Under a spraying drone, a cradle carries the liquid tank between four legs. This piece spans one pair of legs, at the front and again at the rear. The datum is the middle of its centre line.

1. Its ends weld to flat leg faces that stand at 45 degrees to it and cross its centre line 182 mm either side of the middle. They face the outer side, away from the tank. The faces are 30 mm wide; the legs are 6063 tube of 30 x 15 x 1.5 mm. The legs splay outward toward the foot, 15.5 degrees off the vertical in the plane of these faces; at the height of the datum the middle of each face lies 0.5 mm farther out than the middle of the rail's end.
2. Two side rails weld to its inner side, 112 mm either side of the middle, and bring 60 N down each.
3. The tank's nose comes within 9.5 mm of the centre line.
4. At the front, two sheet clips are held on the outer side by one 4 mm blind rivet each, 50 mm either side of the middle.
5. Outdoors, hosed daily. 40 a year.

Strength hardly matters here: 60 N x 70 mm from leg to side rail gives 4.2 N m, and on a tube 30 mm high that is under 5 MPa, and under 20 MPa at the edge of the drain hole. What decides is the room and the weld.

I take the legs' own tube, 30 x 15 x 1.5 mm in 6063-T6, so there is one stock size and equal walls to weld. It stands with the 30 mm side upright. Half its depth is 7.5 mm, which leaves the tank 2 mm.

Both ends are sawn at 45 degrees in opposite directions, so the outer face is the long one, at 379 mm, and each end lies flat on its leg. The cut face is 21 mm wide and 30 mm high. Across the leaning leg it takes 21.2 x cos 15.5° + 30 x sin 15.5° = 28.5 mm, so it stays within the leg's 30, but with only 0.3 mm to spare at the lower inner corner and 1.2 mm at the upper outer one. There the weld runs out over the leg's rounded edge, which the small load allows.

Two 4.1 mm holes go through the outer wall only, for the blind rivets. The rear rail has them too, unused, so that one piece serves both places. There they stay open, and with both ends welded shut and no drain the daily hosing could fill the tube up to their lower edge: 11.5 x 12 x 364 mm, or 50 ml that couldn't run out. So a 6 mm drain hole goes through the bottom wall at the middle. At the rivets' 4.1 mm a hanging drop could still hold back about 4 mm of water on the tube's floor; at 6 mm it is little over 1 mm.

The model, in build123d:

```python
"""Cross rail. Its long face, toward -Y, is the outer one."""

from math import sqrt
from build123d import *

RIVET_HOLE, DRAIN_HOLE = 4.1, 6
TUBE_W, TUBE_H, TUBE_CORNER, TUBE_WALL = 30, 15, 1, 1.5
CROSS_Y = 192.5
CROSS_L = 2 * CROSS_Y - TUBE_H * sqrt(2)
KEEPER_BOLT_X = 50


def tube_section(plane, w, h):
    with BuildSketch(plane) as sketch:
        RectangleRounded(w, h, TUBE_CORNER)
        Rectangle(w - 2 * TUBE_WALL, h - 2 * TUBE_WALL, mode=Mode.SUBTRACT)
    return sketch.sketch


with BuildPart() as rail:
    extrude(tube_section(Plane.YZ, TUBE_H, TUBE_W), CROSS_L / 2 + TUBE_H, both=True)
    for side in (-1, 1):
        split(bisect_by=Plane((side * CROSS_L / 2, 0, 0), z_dir=(side, 1, 0)), keep=Keep.BOTTOM)
    with BuildSketch(Plane.XZ), GridLocations(2 * KEEPER_BOLT_X, 0, 2, 1):
        Circle(RIVET_HOLE / 2)
    extrude(amount=TUBE_H, mode=Mode.SUBTRACT)
    with Locations((0, 0, -TUBE_W / 2)):
        Cylinder(DRAIN_HOLE / 2, 3 * TUBE_WALL, mode=Mode.SUBTRACT)  # drain, through the bottom wall only

result = rail.part
```
